Two of a quadcopter's four rotors turn clockwise seen from above, and each needs a 381 mm propeller that stands a pull of 73 N at 8,000 rpm; the motor gives up to 1.7 N m. It slips over a 6 mm shaft and rests on a grooved metal seat 20 mm across; the shaft's M6 thread starts 10 mm above that seat and the shaft ends at 25.5 mm, with a flanged nut 8 mm high to go on. The motor's bell, 55 mm across, lies 8 mm or more below the seat. Crews break propellers often, so they must be cheap to repeat: 2,000 a year for new aircraft alone.

Cheap repeats and a twisted blade point to moulding, in PA6-GF30 for stiffness. There are three blades, with a chord of 34.8 mm at radius 50. Twist falls from 33 degrees there to 12.5 at the tip, a pitch of 261 to 293 mm from radius 75 outwards. Both faces of each blade look along the mould's pull, so two halves form it. The trailing edge is kept at 0.8 mm, measured along the pull.

The hub is 23 mm across and 13 mm high, so the nut lands on full thread. Six cored holes leave walls of about 2.1 mm on either side, which cool evenly.

The root is the tight spot. A blade pulls 24 N at about radius 133, or 2.9 N m at the hub. The aerofoil there is 21.5 mm long and 4.3 mm thick square to its chord, with a modulus of about 0.08 × 21.5 × 4.3² = 32 mm³. Set at 28 degrees, it bends under 2.9 × cos 28° = 2.6 N m from lift and 1.7 / 3 × sin 28° = 0.3 N m from drag, so that is roughly 90 MPa. At 8,000 rpm the blade's own 15.3 g, at a mean radius of 78 mm, pull with 0.0153 × 0.078 × 838² = 840 N on 68 mm², another 12 MPa. That makes roughly 100 MPa, close to the 110 MPa or so at which damp PA6-GF30 breaks, and needs a spin test. The same pull also bends the blade back down, which isn't counted here.

Sharp corners between blade and hub would raise that stress further, past the 110 MPa. So a hollow fillet on both faces of each root reaches about 1.5 mm along hub and blade, and leaves only blunt corners of about 150 degrees. On the upper face it shrinks to 0.3 mm over the leading third, where the hub's top stands as little as 0.5 mm above the blade; lift presses that face together. It fades out toward the blade's two edges, which bending stresses least. Some rise in stress remains at the fillet, and the spin test must cover that too.

The model, in build123d:

```python
"""Propeller CW. z = 0 in the middle of the hub, 6.5 mm above the seat."""

import functools
import math
from build123d import *

UP = (Align.CENTER, Align.CENTER, Align.MIN)
PROP_HUB_D, PROP_HUB_H, PROP_BORE, BLADES = 23, 13, 6.03, 3  # for the M6 propeller shaft
CORE_HOLES, CORE_HOLE_D, CORE_HOLE_R, CORE_HOLE_DEPTH = 6, 4.2, 7.2, 10  # keep the hub's walls even
DRAFT, CAMBER, TRAILING_EDGE = 1, 0.035, 0.8
ROOT_FILLET, ROOT_SUNK, ROOT_SPAN = 2.4, 0.25, 40  # its rims are sunk in hub and blade, so about 1.5 shows; the span is in degrees to either side
BLADE = [  # radius, chord, twist, middle of the chord forward and up, thickness
    (6, 16, 26, 0, 0.6, 4.8), (12, 21.5, 28, 0.2, 0.9, 4.9), (20, 26.5, 30, 0.4, 1.4, 5), (30, 31, 31.5, 0.6, 2, 5), (40, 33.8, 32.5, 0.7, 2.4, 4.9),
    (50, 34.8, 33, 0.9, 2.7, 4.7), (62, 34.5, 32, 1.2, 2.8, 4.4), (75, 33.1, 29.5, 1.4, 2.8, 4.1), (90, 30.6, 26.5, 1.6, 2.7, 3.7), (110, 26.6, 23, 1.7, 2.6, 3.2),
    (130, 22.5, 19.5, 1.7, 2.5, 2.8), (150, 18.6, 16.5, 1.7, 2.5, 2.4), (165, 15.9, 14.5, 1.5, 2.5, 2.1), (176, 13.9, 13.5, 1.3, 2.5, 1.8),
    (183, 12.5, 13, 1, 2.5, 1.6), (187.5, 10, 12.5, 0.1, 2.3, 1.4), (190.5, 5, 12.5, -2.1, 1.9, 1.2)]


def polar(radius, angle):
    return radius * math.cos(math.radians(angle)), radius * math.sin(math.radians(angle))


def lean(height, angle=DRAFT):
    return height * math.tan(math.radians(angle))


def half_section(points):
    """The face that is revolved about z: points are (radius, z)."""
    with BuildSketch(Plane.XZ) as sketch:
        Polygon(*points, align=None)
    return sketch.sketch


def mean_line(row, s):
    """A point of the blade's camber line: s is 0 at the leading edge and 1 at the trailing edge."""
    radius, chord, twist, forward, up, _ = row
    across, rise = polar(chord * (0.5 - s), twist)
    return Vector(radius, forward + across, up + rise + 4 * CAMBER * chord * (s * (1 - s) - 0.125))


def face_point(row, s, side):
    """A point of the blade's upper (side 1) or lower (side -1) face."""
    half_thickness = row[5] * 5 * (0.2969 * math.sqrt(s) - 0.126 * s - 0.3516 * s ** 2 + 0.2843 * s ** 3 - 0.1036 * s ** 4) * (1 - 0.3 * TRAILING_EDGE / row[5]) + TRAILING_EDGE / 2 * s
    return mean_line(row, s) + Vector(0, 0, side * half_thickness)


def blade_section(row):
    """An aerofoil whose two faces both look along the mould's pull."""
    upper, lower = ([face_point(row, s, side) for s in (0.05, 0.17, 0.35, 0.55, 0.78, 1)] for side in (1, -1))
    back, belly = (Edge.make_spline(points, parameters=[0, 0.14, 0.33, 0.54, 0.77, 1]) for points in (upper, lower))
    nose = 0.055 * row[1]
    return Wire([back, Edge.make_line(upper[-1], lower[-1]), belly, Edge.make_bezier(lower[0], lower[0] - belly.tangent_at(0) * nose, upper[0] - back.tangent_at(0) * nose, upper[0])])


def root_point(out, off, angle, side):
    """A point at an angle round the hub, so far out from its wall and so far off the blade's face."""
    x, y = polar(PROP_HUB_D / 2 - lean(PROP_HUB_H / 2) + out, angle)
    inner, outer = next(rows for rows in zip(BLADE, BLADE[1:]) if x <= rows[1][0])
    row = [a + (b - a) * (x - inner[0]) / (outer[0] - inner[0]) for a, b in zip(inner, outer)]
    return face_point(row, 0.5 - (y - row[3]) / polar(row[1], row[2])[0], side) + Vector(0, 0, side * off)


def root_fillet(side):
    """Fills the corner between the hub and one face of a blade; both its ends lie inside the hub."""
    def section(angle):
        inward = ROOT_FILLET if abs(angle) == ROOT_SPAN else 0
        room = PROP_HUB_H / 2 - 0.1 - side * root_point(0, 0, angle, side).Z  # it stays below the hub's end
        corners = [(-ROOT_SUNK, min(ROOT_FILLET, room)), (ROOT_FILLET / 10, ROOT_FILLET / 10), (ROOT_FILLET, -ROOT_SUNK), (-1, -1)]
        wall, hollow, blade, inside = [root_point(out - inward, off, angle, side) for out, off in corners]
        return Wire([Edge.make_bezier(wall, hollow, blade), Edge.make_line(blade, inside), Edge.make_line(inside, wall)])

    return Solid.make_loft([section(angle) for angle in range(-ROOT_SPAN, ROOT_SPAN + 1, 10)])


@functools.cache
def propeller_blank():
    """The anticlockwise propeller before its bore is cut."""
    hub, half = PROP_HUB_D / 2, PROP_HUB_H / 2
    with BuildPart() as propeller:
        revolve(half_section([(0, -half), (hub - lean(half), -half), (hub, 0), (hub - lean(half), half), (0, half)]).rotate(Axis.Z, 180 / BLADES), Axis.Z)
        with PolarLocations(0, BLADES):
            add(Solid.make_loft([blade_section(row) for row in BLADE]))
            add([root_fillet(side) for side in (1, -1)])
        with Locations((0, 0, -half)), PolarLocations(CORE_HOLE_R, CORE_HOLES, start_angle=180 / CORE_HOLES):
            Cone(CORE_HOLE_D / 2, CORE_HOLE_D / 2 - lean(CORE_HOLE_DEPTH), CORE_HOLE_DEPTH, align=UP, mode=Mode.SUBTRACT)
    return propeller.part


def make_propeller_ccw():
    with BuildPart() as propeller:
        add(propeller_blank())
        Cylinder(PROP_BORE / 2, PROP_HUB_H, mode=Mode.SUBTRACT)
    return propeller.part


with BuildPart() as propeller:
    add(mirror(make_propeller_ccw(), Plane.XZ, mode=Mode.PRIVATE))

result = propeller.part
```
